In a mini stapler, this part holds the staples and lets them out one at a time. Distances are ahead of its hinge axis, heights from that axis.

- Staples: 12.7 mm wide, 6 mm high, 0.4 mm wire, 0.5 mm pitch, in 25 mm strips. They stand at −3.5 mm, and the first must stop at 49 mm.
- A blade 12.6 × 0.4 mm drives the first staple down.
- The hinge pin is 2.4 mm thick, between ears 14.9 mm apart.
- The pusher slides 26 mm. Its side lugs span 14.2 mm, are 3.6 mm long and lie between 0 and 1.4 mm high. At the front they reach from 31.7 to 35.3 mm.
- A cover closes from above. Its two sprung catches, 2.4 mm wide at 44 mm, hold under an edge at 5.6 mm. Its 6 mm wide tongue rests on the nose at 6.7 mm.
- A return spring, 4.1 mm inside, pushes up from below at 12 mm with 5.1 N. A fixed step 5.1 mm below the axis stops the rear end at 7.7 degrees of lift.
- Handled indoors. Make 500,000 a year.

Everything here is one channel with openings, so it is stamped from 0.8 mm DC01 in a progressive die and chrome plated. The loads are small and the steel stays soft.

The channel is 13 mm wide inside, which leaves the staple 0.15 mm a side, and 14.6 mm outside to swing between the ears. At the nose the walls fold inward as two stops with a 4.2 mm gap. The floor ends 0.7 mm behind them. That passes the blade and the first staple, while the second, which reaches from 0.5 to 0.9 mm, still rests on the floor.

A slot 29.6 × 2 mm in each wall gives the 3.6 mm lugs exactly 26 mm of travel and stops them at both ends. A 3.2 × 1.2 mm window takes each catch. Above it, a lip flared 12 degrees leads the catch in. A notch in the nose seats the tongue, and a dimple under the floor, 3.6 mm wide at its root, centres the return spring.

CAD program (CadQuery, mm):

```python
"""Magazine."""

import math

import cadquery as cq

REACH = 49
PIN_D = 2.4
FEED = 26
SHEET = 0.8
PLAY = 0.2
FIT = 0.1
PIN_HOLE = PIN_D + FIT
CHANNEL = 13
SLIT = 0.7
NOSE_GAP, BEND_R = 4.2, 0.4
FLOOR, MAG_TAIL = -3.5, 6  # the hinge lies near the middle of the blade's stroke
UNDER, FLOOR_EDGE = FLOOR - SHEET, -REACH + SLIT
LEDGE, NOSE_TOP = FLOOR + 10.2, FLOOR + 12.2  # the tongue rests on the ledge; the blade swings in behind the top
LATCH_Y, LATCH_TOP, LATCH_W, LATCH_H = -44, FLOOR + 9.1, 3.2, 1.2  # window for the cover's catch
LIP_W, LIP_L, LIP_R, FLARE = 4, 2.3, 0.8, 12  # lead-in for the catch
WALL_TOP, LIP_RELIEF = LATCH_TOP + 2 * SHEET, LATCH_Y - LIP_W / 2 - 1.2
WALL = [(MAG_TAIL, FLOOR + 1, 0.5), (2.4, 4, 3), (LATCH_Y + LIP_W / 2, WALL_TOP), (LIP_RELIEF, WALL_TOP, 0.4), (LIP_RELIEF, NOSE_TOP, 0.4)]
STOP = [(NOSE_GAP / 2, UNDER, 0.5), (CHANNEL / 2 - BEND_R, UNDER, 0.6)]
NOTCH = [(3.4, LEDGE, 0.3), (3.9, NOSE_TOP)]
SLOT_Z, SLOT_W = FLOOR + 4.2, 2
DIMPLE_Y, DIMPLE_D, DIMPLE_H = -12, 2.4, 0.6  # seat of the return spring
PUSHER_Y = -REACH + 0.3
PUSHER_L = 17
LUG_L = 3.6
SLOT_Y = (PUSHER_Y + PUSHER_L - LUG_L, PUSHER_Y + PUSHER_L + FEED)


def both(half):
    """A whole outline from its right half."""
    return half + [(-u, *rest) for u, *rest in reversed(half) if u]


def outline(corners):
    """A face with rounded corners."""
    points = [c[:2] for c in corners]
    face = cq.Sketch().polygon([*points, points[0]])
    for u, v, r in (c for c in corners if len(c) == 3):
        face = face.vertices(cq.selectors.NearestToPointSelector((u, v, 0))).fillet(r).reset()
    return face


def across(corners, start=-20, width=40):
    """A side outline (y, z), drawn out along x."""
    return cq.Workplane("YZ", origin=(start, 0, 0)).placeSketch(outline(corners)).extrude(width)


def emboss(d, h, at, way):
    """A round emboss with walls at 45 degrees."""
    return cq.Solid.makeCone(d / 2 + h, d / 2, h, cq.Vector(*at), cq.Vector(*way))


def on_bend(r, angle):
    """A point (x, z) on the bend of the right lip."""
    a = math.radians(angle)
    return (half + SHEET + LIP_R - r * math.cos(a), WALL_TOP + r * math.sin(a))


half = CHANNEL / 2

# channel
channel = cq.Workplane("XZ", origin=(0, REACH, 0))
magazine = (
    channel.placeSketch(outline(both([(half + SHEET, UNDER, BEND_R + SHEET), (half + SHEET, NOSE_TOP)])))
    .extrude(2 * REACH)
    .cut(channel.placeSketch(outline(both([(half, FLOOR, BEND_R), (half, NOSE_TOP)]))).extrude(2 * REACH))
    .intersect(across([(FLOOR_EDGE, UNDER), (MAG_TAIL, UNDER), *WALL, (FLOOR_EDGE, NOSE_TOP)]))
)

# the walls turn in to stop the staples
nose = cq.Workplane("XY", origin=(0, 0, FLOOR + BEND_R))
nose_h = NOSE_TOP - FLOOR - BEND_R
turned = (
    nose.placeSketch(outline(both([(half + SHEET, -REACH - SHEET, BEND_R + SHEET), (half + SHEET, FLOOR_EDGE)])))
    .extrude(nose_h)
    .cut(nose.placeSketch(outline(both([(half, -REACH, BEND_R), (half, FLOOR_EDGE)]))).extrude(nose_h))
    .cut(nose.rect(NOSE_GAP, 3 * REACH).extrude(nose_h))
)
magazine = magazine.union(turned)

# the stops reach down in front of the slit
front = cq.Workplane("XZ", origin=(0, -REACH, 0))
stops = (
    front.placeSketch(outline([(STOP[0][0], 0), *STOP, (STOP[1][0], 0)]))
    .extrude(SHEET)
    .mirror("YZ", union=True)
)
magazine = magazine.union(stops)

# notch for the tongue
magazine = magazine.cut(front.placeSketch(outline(both(NOTCH))).extrude(SHEET))

# flared over the latch windows
lips = (
    cq.Workplane("XZ", origin=(0, LATCH_Y + LIP_W / 2, 0))
    .moveTo(half, WALL_TOP)
    .threePointArc(on_bend(LIP_R + SHEET, FLARE / 2), on_bend(LIP_R + SHEET, FLARE))
    .polarLine(LIP_L, 90 - FLARE)
    .polarLine(SHEET, -FLARE)
    .polarLine(-LIP_L, 90 - FLARE)
    .threePointArc(on_bend(LIP_R, FLARE / 2), (half + SHEET, WALL_TOP))
    .close()
    .extrude(LIP_W)
    .faces(">Z")
    .edges("not |Y")
    .fillet(SHEET / 2)
    .mirror("YZ", union=True)
)
magazine = magazine.union(lips)

# pin hole, latch window and the pusher's slot
pin_hole = cq.Workplane("YZ", origin=(-CHANNEL, 0, 0)).circle(PIN_HOLE / 2).extrude(2 * CHANNEL)
window = (
    cq.Workplane("XY", origin=(0, LATCH_Y, LATCH_TOP - LATCH_H / 2))
    .box(2 * CHANNEL, LATCH_W, LATCH_H)
    .edges("|X")
    .fillet(PLAY)
)
slot = (
    cq.Workplane("XY", origin=(0, sum(SLOT_Y) / 2, SLOT_Z))
    .box(2 * CHANNEL, SLOT_Y[1] - SLOT_Y[0], SLOT_W)
    .edges("|X")
    .fillet(PLAY)
)
magazine = magazine.cut(pin_hole).cut(window).cut(slot)

magazine = magazine.union(cq.Workplane(obj=emboss(DIMPLE_D, DIMPLE_H, (0, DIMPLE_Y, UNDER), (0, 0, -1))))
magazine = magazine.cut(cq.Workplane(obj=emboss(DIMPLE_D, DIMPLE_H, (0, DIMPLE_Y, FLOOR), (0, 0, -1))))

result = magazine
```
